Beside a pocket radio's tuning control, a trim piece must cover a flat panel and the edge where it turns 90 degrees back to the thumbwheel, and keep its look while a thumb rubs that edge daily. Measured from that edge, which is rounded to 0.5 mm, the panel runs 28.9 mm to a wall, which meets the side walls in 1.6 mm radii; side walls stand 28.7 mm apart at the panel and close to 28.2 mm at 4 mm down the turned face, which ends at 4.8 mm, where the wheel's opening begins. A clear pane of 10 by 12 mm lies flush in the panel, centred 19 mm from the edge and midway between the walls; its rim must be hidden and a 7 by 9 mm view left open, on 200,000 radios a year.

Daily rubbing rules out paint on plastic, so this is 0.4 mm aluminium 5052-H32, brushed and clear anodised. At this volume it is stamped from strip in a progressive die.

One edge folds round the corner and runs 4 mm down the turned face, 0.8 mm short of the wheel's opening, so the thumb meets a smooth bend at the corner, not a cut edge. The inside radius is 0.4 mm, one thickness, which this alloy bends without cracking.

The plate is 27.6 mm wide. That leaves 0.3 mm each side at the end of the fold, where the walls are closest, and more at the panel. The far corners are rounded to 1.6 mm, those of the fold to 0.4 mm. The 7 by 9 mm window covers 1.5 mm of the pane all round and lies 15 mm from the bend, so folding does not distort it.

The part in OpenSCAD (millimetres):

```openscad
/*
Tuning plate.

X = 0 lies 4 mm outside the panel's edge, and Y = 0 midway between the side walls.
Z = 0 is the panel's face, and Z runs back along the turned face.
Only the width of TUNING_BAY counts here: 27.3 mm between the side walls 11.4 mm behind the panel, beyond the end of the fold.
*/

$fn = 96;

CORNER_R = 1.6;
TUNING_BAY = [2.2, 29.5];
BAY_X = 33;
PANEL_X = 4;
WINDOW_X = 23;
WINDOW_W = 7;
WINDOW_H = 9;
WINDOW_R = 1;
PLATE_T = 0.4;
PLATE_BEND = 0.4;
PLATE_FOLD = 4.4;
PLATE_GAP = 0.3;
// inside of the folded edge, and the far edge
PLATE_IN = PANEL_X - 0.1;
PLATE_END = BAY_X - PLATE_GAP;
eps = 0.01;

function plate_width(bay) = bay[1] - bay[0] + PLATE_GAP;

width = plate_width(TUNING_BAY);
fold = PLATE_FOLD - PLATE_T;

// Points of an arc about the centre of the bend
function bend_arc(r, from, to) = [
    for (i = [0 : $fn / 4])
        let (a = from + (to - from) * i / ($fn / 4))
        [PLATE_IN + PLATE_BEND + r * cos(a), PLATE_BEND + r * sin(a)]
];

module profile() {
    polygon(concat(
        bend_arc(PLATE_BEND + PLATE_T, 180, 270),
        [[PLATE_END, -PLATE_T], [PLATE_END, 0]],
        bend_arc(PLATE_BEND, 270, 180),
        [[PLATE_IN, fold], [PLATE_IN - PLATE_T, fold]]
    ));
}

// Waste outside a rounded corner, with the arc's centre at the origin
module corner_waste(r) {
    difference() {
        square(r + eps);
        circle(r);
    }
}

module sheet() {
    difference() {
        rotate([90, 0, 0])
            linear_extrude(width, center = true)
                profile();

        for (side = [0, 1])
            mirror([0, side, 0]) {
                // far corners of the plate
                translate([PLATE_END - CORNER_R, width / 2 - CORNER_R, -PLATE_T - eps])
                    linear_extrude(PLATE_T + 2 * eps)
                        corner_waste(CORNER_R);

                // corners of the folded edge
                translate([PLATE_IN - PLATE_T - eps, width / 2 - PLATE_T, fold - PLATE_T])
                    rotate([90, 0, 90])
                        linear_extrude(PLATE_T + 2 * eps)
                            corner_waste(PLATE_T);
            }
    }
}

module window() {
    translate([WINDOW_X, 0, -PLATE_T - eps])
        linear_extrude(PLATE_T + 2 * eps)
            offset(r = WINDOW_R)
                offset(delta = -WINDOW_R)
                    square([WINDOW_W, WINDOW_H], center = true);
}

difference() {
    sheet();
    window();
}
```
